In a gate valve, a turning stem raises and lowers the wedge through this nut. It sits loose in a slot across the wedge's head, so that the wedge can find its own seat.

Heights are from the slot's floor:
- Slot: 55.2 mm long and 9.6 high, open on both wide faces of the wedge, lined with thin rubber. Above it a throat 32 mm wide leads upwards.
- Valve walls: about 20 mm from the stem's axis on the open sides.
- Stem: left-hand trapezoidal thread 20 × 6, 30° flanks, 2.5 mm deep, 2.4 mm wide at the root. With the valve shut its foot is at 0. The thread ends at 117.5 mm, in a relief 14.8 mm in diameter that runs from 119 to 128 mm.
- Upper end stop: a flat ring, 23 to 32 mm in diameter, at 128 mm with the valve shut. The nut must meet it after 102 mm.
- Thrust 13 kN up or down; the thread's torque of about 31 N·m must not turn it.
- Greased, in water up to 115 °C.
- 4,000 a year.

Against a steel stem I want brass, which slides without seizing. The T shape would waste much bar, and 4,000 a year pays for a die, so it is hot forged and then bored and threaded.

The base is 37 × 54 × 9 mm. It slides in from the side with 0.6 mm to spare at each end and in height. Its flat ends bear on the slot's ends and stop it turning. The parts of the base beside the throat lift the wedge.

The boss, 30 mm at its foot, passes the throat with 1 mm a side. It brings the height to 26 mm, so the top meets the stop at 128 − 26 = 102 mm. With the valve shut, some 22 mm of thread gives about 460 mm² of flank: 28 MPa at 13 kN. At the upper stop the nut's top stands over the stem's relief, and only some 14 mm of thread still bears. That is about 290 mm², or 45 MPa at 13 kN: the highest pressure the thread sees, but still well below the brass's yield. The thread has 0.25 mm of play at its crests, and both mouths are chamfered to start the stem. Draft is 3° from a parting at half the base's height.

CAD program (CadQuery, mm):

```python
"""Wedge nut."""

import math
import cadquery as cq

thread_d, lead, thread_depth, thread_root, thread_angle, crest_play = 20, 6, 2.5, 2.4, 30, 0.25  # stub trapezoidal, left hand
relief_z = 119
relief_w = 9
nut_w, nut_l, nut_base, nut_boss_d, nut_h, nut_draft, nut_chamfer = 37, 54, 9, 30, 26, 3, 2
thread_turns = math.ceil((relief_z + relief_w / 2) / lead)
thread_start = relief_z + relief_w / 2 - thread_turns * lead


def thread_groove(root, mouth, start, turns):
    """Turns of the left-hand trapezoidal groove, from radius root out or in to radius mouth."""
    half = thread_root / 2 + abs(mouth - root) * math.tan(math.radians(thread_angle / 2))
    path = cq.Wire.makeHelix(lead, lead, root, lefthand=True)
    turn = (
        cq.Workplane("XZ")
        .polyline([(root, -thread_root / 2), (mouth, -half), (mouth, half), (root, thread_root / 2)])
        .close()
        .sweep(path, isFrenet=True)
    )
    return [turn.translate((0, 0, start + k * lead)) for k in range(turns)]


def nut_blank():
    """The forging, parted at half the height of its base."""
    base = (
        cq.Workplane("XY")
        .sketch()
        .rect(nut_w, nut_l)
        .vertices()
        .fillet(4)
        .finalize()
        .extrude(nut_base / 2, taper=nut_draft)
        .mirror("XY", union=True)
        .translate((0, 0, nut_base / 2))
        .faces("<Z or >Z")
        .edges()
        .fillet(1)
    )
    boss = (
        cq.Workplane("XY", origin=(0, 0, nut_base))
        .circle(nut_boss_d / 2)
        .extrude(nut_h - nut_base, taper=nut_draft)
    )
    return (
        base.union(boss)
        .edges(cq.selectors.NearestToPointSelector((0, 0, nut_base)))
        .fillet(2)
    )


root = thread_d / 2 + crest_play
crest = root - thread_depth
bore = (
    cq.Workplane("XZ")
    .polyline([
        (0, 0),
        (root + 0.3, 0),
        (crest, nut_chamfer),
        (crest, nut_h - nut_chamfer),
        (root + 0.3, nut_h),
        (0, nut_h),
    ])
    .close()
    .revolve(360, (0, 0, 0), (0, 1, 0))
)
nut = nut_blank().cut(bore)
for turn in thread_groove(root, crest - 0.5, thread_start - lead / 2, math.ceil(nut_h / lead) + 2):
    nut = nut.cut(turn)

result = nut
```
